In a lift motor whose torque goes straight from rotor cap to propeller, the shaft guides the cap and carries 686 N of lift either way, at up to 3,640 rpm. From the airframe face (z = 0), two bearings of 20 mm bore, with a spacer between their inner rings, have their outermost inner-ring faces at z = 9 and 50; a retainer under the lower ring has a pilot reaching z = 10.4 and is held by two M4 screws on an 11 mm circle, which enter 8 mm; the cap has a 23 mm bore from z = 54 to 62.5, a 38 mm recess above that, six M3 threads on a 30 mm circle from 30°, and its propeller seat at z = 66. A propeller locating pin is 13.95 mm across from z = 56 to 65.8 and 11.95 mm from there to z = 96, and 500 shafts are made a year.

The seats must be true to each other and resist fretting, so I use 420 stainless, turned, hardened to 32 HRC and ground on both seats in one holding.

The journal is 19.995 and slides through the bearings. A shoulder at z = 50 bears on the upper ring. Above it a 23.04 seat presses into the cap. A flange 37.8 across and 3.3 thick lies on the recess floor, so in an upright motor lift pulls the cap against it. In an inverted one lift pushes the cap away, and the six M3 screws can hold it alone, at 23 MPa. Its top is 0.2 below the propeller seat, and the M3 heads are sunk.

The lower end stops at z = 11, clear of the retainer's pilot, so the screws clamp the rings. The M4 threads are 10 long, and peak lift adds 39 MPa to their screws.

An 11 mm bore down to z = 29 saves mass. The weakest ring section, 19.6 over 11, still sees only 3.3 MPa from peak lift. The pin's 14 mm seat is wider than the bore and gives it a floor. Reliefs 0.2 deep let the grinding wheel run out.

The model, in FreeCAD:

```python
"""Shaft. Lift away from the motor pulls the cap against the flange, and the retainer at the other end hands it to the lower bearing.
Lift toward the motor passes through the flange screws and the shoulder to the inner rings."""

import math
import FreeCAD as App
import Part
from FreeCAD import Vector

EDGE, LEAD_IN = 0.3, 0.5
PITCH = {2: 0.4, 3: 0.5, 4: 0.7, 6: 1}  # ISO 261 coarse threads
CLEARANCE = {2: 2.4, 3: 3.4, 4: 4.5, 6: 6.6}  # ISO 273 medium
DRILL_POINT = 140
SCREW_M = 3
SCREW_HEAD = 6
SCREW_SUNK = 0.1
BEARING_BORE = 20
BEARING_W = 9
UPPER_BEARING_Z = 41
COLUMN_TOP = UPPER_BEARING_Z + BEARING_W
HUB_BORE = 23
JOURNAL_D = 19.995  # h5: slides through the 6904ZZ, whose inner rings the retainer clamps
SHAFT_Z, SHAFT_SEAT_D, SHAFT_BORE, SHAFT_BORE_Z = 11, 23.04, 11, 29  # neither end of the locating pin enters the bore
RELIEF_W, RELIEF_DEPTH, RELIEF_R = 2, 0.2, 0.5
FLANGE_D = 37.8
FLANGE_Z = 62.5
FLANGE_TOP = 65.8
FLANGE_SCREWS, FLANGE_PCD, FLANGE_ANGLE = 6, 30, 30
END_M = 4
END_PCD = 11
END_THREAD_L = 10
PIN_SEAT_D = 14
PIN_SEAT_Z = 56

AXIS = Vector(0, 0, 1)


def turned(*corners):
    """A turned solid from half of its section. A corner is (diameter, z), with a chamfer as third value, or a radius if that is negative.
    Chamfered and rounded corners are square."""
    points = [Vector(d / 2, 0, z) for d, z, *_ in corners]
    bends = []
    for i, (point, corner) in enumerate(zip(points, corners)):
        if len(corner) == 2:
            bends.append([point])
            continue
        size = corner[2]
        before = (points[i - 1] - point).normalize() * abs(size)
        after = (points[(i + 1) % len(points)] - point).normalize() * abs(size)
        if size > 0:
            bends.append([point + before, point + after])
        else:
            middle = point + (before + after) * (1 - math.sqrt(0.5))
            bends.append([point + before, middle, point + after])
    edges = []
    for i, bend in enumerate(bends):
        edges.append(Part.LineSegment(bends[i - 1][-1], bend[0]).toShape())
        if len(bend) == 2:
            edges.append(Part.LineSegment(*bend).toShape())
        elif len(bend) == 3:
            edges.append(Part.Arc(*bend).toShape())
    section = Part.Face(Part.Wire(edges))
    return section.revolve(Vector(0, 0, 0), AXIS, 360)


def point_height(d):
    return d / 2 / math.tan(math.radians(DRILL_POINT / 2))


def drilled_depth(m, thread_l):
    return thread_l + 4 * PITCH[m]


def tapped_hole(m, thread_l):
    """A blind thread with its tap drill, from z = 0 upward."""
    core, depth = m - PITCH[m], drilled_depth(m, thread_l)
    return turned((0, 0), (m, 0), (m, thread_l), (core, thread_l), (core, depth), (0, depth + point_height(core)))


def screw_hole():
    """A countersunk clearance hole through the flange, from z = 0 downward."""
    radius, sink_radius = CLEARANCE[SCREW_M] / 2, SCREW_HEAD / 2 + SCREW_SUNK
    sink_depth = sink_radius - radius  # 90 degree countersink
    depth = FLANGE_TOP - SHAFT_Z
    hole = Part.makeCylinder(radius, depth, Vector(0, 0, -depth))
    return hole.fuse(Part.makeCone(radius, sink_radius, sink_depth, Vector(0, 0, -sink_depth)))


def polar(shape, radius, count, z, start_angle=0):
    placed = shape.translated(Vector(radius, 0, z))
    return [placed.rotated(Vector(0, 0, 0), AXIS, start_angle + i * 360 / count) for i in range(count)]


SHAFT_RELIEFS = [(BEARING_BORE - 2 * RELIEF_DEPTH, COLUMN_TOP), (HUB_BORE - 2 * RELIEF_DEPTH, FLANGE_Z)]
SHAFT_PIN_SEAT = [(PIN_SEAT_D, FLANGE_TOP, LEAD_IN), (PIN_SEAT_D, PIN_SEAT_Z), (SHAFT_BORE, PIN_SEAT_Z)]

shaft = turned((0, SHAFT_Z), (JOURNAL_D, SHAFT_Z, LEAD_IN), (JOURNAL_D, COLUMN_TOP), (SHAFT_SEAT_D, COLUMN_TOP, EDGE),
               (SHAFT_SEAT_D, FLANGE_Z), (FLANGE_D, FLANGE_Z, LEAD_IN), (FLANGE_D, FLANGE_TOP), *SHAFT_PIN_SEAT,
               (SHAFT_BORE, SHAFT_BORE_Z), (0, SHAFT_BORE_Z - point_height(SHAFT_BORE)))
for d, z in SHAFT_RELIEFS:
    shaft = shaft.cut(turned((d, z - RELIEF_W, -RELIEF_R), (FLANGE_D, z - RELIEF_W), (FLANGE_D, z), (d, z, -RELIEF_R)))
for hole in polar(screw_hole(), FLANGE_PCD / 2, FLANGE_SCREWS, FLANGE_TOP, FLANGE_ANGLE):
    shaft = shaft.cut(hole)
for hole in polar(tapped_hole(END_M, END_THREAD_L), END_PCD / 2, 2, SHAFT_Z):
    shaft = shaft.cut(hole)

result = shaft
Part.show(result)
```
